The front of a router's bed is an open frame, and it is the side that buyers see. A panel closes it and carries the machine builder's colours.

- The opening is 1160 mm wide and 295 mm high, between painted tubes that may be a millimetre or two out.
- At each side a vertical strip, 30 mm wide and 265 mm long, stands centred in the height. Its front is 16.5 mm behind the bed's front face.
- Each strip has three M5 threads, 567 mm from the opening's middle, at mid-height and 112 mm above and below.
- Between the strips nothing supports the panel. It gets knocked by knees and pallets.
- It should sit back from the tubes' faces and come off from the front.
- 200 a year.

Over more than a metre between supports, a flat 1.5 mm sheet would drum and dent. I therefore bend a 15 mm lip backward along the top and bottom. That raises the section's second moment from about 80 to 3,700 mm⁴ with no added piece.

The material is DC01, which bends cleanly and takes powder coating well. It is laser-cut, since 200 a year would not repay a press tool.

- **Outside size:** 1154 x 289 mm, which leaves 3 mm all round for the welded frame's scatter and the paint.
- **Between the lips:** 286 mm, so the 265 mm strips fit inside.
- **Sides:** left flat, so that the sheet lies directly on the strips. Its face is then 15 mm behind the tubes.
- **Holes:** six of 9 mm for the M5 screws, 10 mm from the side edges. The strips are welded to tubes that may be 2 mm out. The usual 5.5 mm would leave each screw only 0.25 mm of play, and the panel might not screw on; 9 mm gives 2 mm. A washer 15 mm across goes under each screw head, and still covers the hole by 1 mm when the screw stands against its edge.

The part in CadQuery (millimetres):

```python
"""Front panel. x = 0 and z = 0 are the opening's middle; y runs backward from the sheet's back, which lies on the strips 16.5 mm behind the bed's front face."""

import cadquery as cq

PANEL_W = 1154
PANEL_H = 289
PANEL_LIP = 15
PANEL_HOLES = (1134, 112)
PANEL_HOLE_D = 9  # lets the M5 screws follow strips that are 2 mm out; a 15 mm washer under each head covers it
SHEET = 1.5
BEND_R = 2

inside = (
    cq.Workplane("XY")
    .box(PANEL_W, PANEL_LIP, PANEL_H - 2 * SHEET, centered=(True, False, True))
    .edges("|X and <Y")
    .fillet(BEND_R)
)

result = (
    cq.Workplane("XY")
    .box(PANEL_W, PANEL_LIP + SHEET, PANEL_H, centered=(True, False, True))
    .translate((0, -SHEET, 0))
    .edges("|X and <Y")
    .fillet(BEND_R + SHEET)
    .cut(inside)
    .copyWorkplane(cq.Workplane("XZ", origin=(0, -SHEET, 0)))
    .rarray(*PANEL_HOLES, 2, 3)
    .hole(PANEL_HOLE_D, SHEET)
)
```
